Every motor has to carry its rating and serial number where a fitter can read them with the motor installed. The place is the side of the aluminium frame, which is painted black. Between two lengthwise grooves there is a flat 34 mm high and 63 mm long; both neighbouring housings continue almost flush with it.

The frame may reach about 90 °C, and coolant and oil run down it. The data must stay on for the life of the motor, and must not be peeled by a wiping rag. Nothing loads it otherwise. Quantity: 20,000 a year.

A self-adhesive polyester film suits a hot, oily and flat surface, and needs no holes in a frame that has to stay watertight. It is 0.2 mm thick, so a rag finds little edge to catch.

The size is 28 × 26 mm. On a flat 34 mm high that leaves 4 mm above and below, so the film stays off the groove edges, where it would have nothing to stick to, even if it is placed a little crooked. The corners are rounded to 1 mm, because a sharp corner is the first to lift.

A plain outline like this is cut from the roll with a steel-rule die, which is cheap to make and to replace.

CAD program (CadQuery, mm):

```python
"""Rating label."""

import cadquery as cq

LABEL_L = 28
LABEL_W = 26
LABEL_T = 0.2

label = (
    cq.Workplane("XY")
    .rect(LABEL_L, LABEL_W)
    .extrude(LABEL_T)
    .edges("|Z")
    .fillet(1)
)

result = label
```
